A sliding plunger locks our indexing table, and this bush guides it. Any play here shows up at the dial, so I want no more than 0.02 mm.

Radii are from the table's axis, along the plunger:
- Plunger: hardened, ground, 9.99 mm, stroke 9. When locked it is full size from radius 43.6 outward, and takes 690 N sideways at radius 40.
- Housing: aluminium, bore 16 H6 from radius 42.5 to 53, then a 22 mm air cylinder.
- Air, up to 8 bar, enters the cylinder from the side at radius 55 and must reach the piston, whose face stops at radius 61.5. None may leak into the gear space inside radius 42.5. O-rings of 1.5 mm cord are in stock.

Limits: a turning ring at radius 42, and a valve stem beyond radius 59 that leaves 19 mm diameter free.

It goes in from the cylinder's side. The gear side is greased, the air dry. 300 a year, 40 strokes each way a minute.

The side load acts just outside the bush, so I bring its end to radius 42.5, as near as the turning ring allows. About 12.4 mm of bore then carries the plunger ahead of the rod seal. With the overhang the peak is 690 / (10 x 12.4) + 6 x 6,790 / (10 x 12.4²) = 32 N/mm², which CuSn12 bears against hardened steel.

It is turned and honed. The outside is 16.04 mm for a press fit, which closes the bore. The aluminium gives too, so only about half of the interference reaches the bore, and the head, outside the seat, does not close at all. A bore honed to 10.025 mm before pressing has 0.035 mm of play in the head, 0.015 mm too much. So the bore is turned to 9.98 mm, then honed in the housing to between 10.000 and 10.005 mm, before the inner O-ring goes in. That leaves 0.010 to 0.015 mm of play over the whole length.

A head 18 mm across stops against the cylinder's floor, and the air can only press it that way. It leaves a 2 mm ring of space in the 22 mm bore, through which the air passes to the piston.

Two O-rings close the ways to the gear space: one outside in the press seat, one inside the head round the plunger. Both grooves are 1.25 mm deep, for 17 % squeeze. The inner one sits at the air end, so the loaded end keeps its full bore.

The part in FreeCAD (millimetres):

```python
"""Guide bush. z runs outward along the plunger, from the bush's end at radius 42.5."""

import FreeCAD as App
import Part
from FreeCAD import Vector

SEAL_W = 2
SEAL_DEEP = 2.5


def steps(z, *rows, inside=False):
    """Section (d, z) of a stepped round from z upward. A row: d, its end, chamfers at its start and end."""
    points, side = [], 2 if inside else -2
    for d, end, *chamfers in rows:
        a, b = (*chamfers, 0, 0)[:2]
        points += [(d + side * a, z), (d, z + a), (d, end - b), (d + side * b, end)]
        z = end
    return list(dict.fromkeys((round(d, 6), round(z, 6)) for d, z in points))


SIDE = 180
HALF = SIDE / 2
POCKET_D = 85
LOCK_FLOOR = 37
ROD_D = 10
GUIDE_D, GUIDE_L, GUIDE_SEAT, GUIDE_SEAL, ROD_SEAL = 16, 17.5, HALF - LOCK_FLOOR - POCKET_D / 2, 5.5, 14.5
GUIDE_TIGHT, GUIDE_BORE = GUIDE_D + 0.04, ROD_D - 0.02  # before pressing; the bore is then honed to 10 in the housing
GUIDE_OUT = steps(0, (GUIDE_TIGHT, GUIDE_SEAT, 0.5), (18, GUIDE_L, 0, 0.3))
GUIDE_IN = steps(0, (GUIDE_BORE, GUIDE_L), inside=True)
GUIDE_GROOVE, ROD_GROOVE = (GUIDE_D - SEAL_DEEP, GUIDE_SEAL - SEAL_W / 2, SEAL_W), (ROD_D + SEAL_DEEP, ROD_SEAL - SEAL_W / 2, SEAL_W)


def turn(outside, inside, grooves=()):
    """Revolves a section about z and cuts its grooves (d, z, width)."""
    points = [Vector(d / 2, 0, z) for d, z in [*outside, *inside[::-1]]]
    section = Part.Face(Part.makePolygon(points + points[:1]))
    solid = section.revolve(Vector(0, 0, 0), Vector(0, 0, 1), 360)
    for d, z, width in grooves:
        base = Vector(0, 0, z)
        ring = Part.makeCylinder(d / 2 + 5, width, base).cut(Part.makeCylinder(d / 2, width, base))
        solid = solid.cut(ring)
    return solid


def inner_groove(d, z, width):
    return Part.makeCylinder(d / 2, width, Vector(0, 0, z))


result = turn(GUIDE_OUT, GUIDE_IN, [GUIDE_GROOVE]).cut(inner_groove(*ROD_GROOVE))
Part.show(result)
```
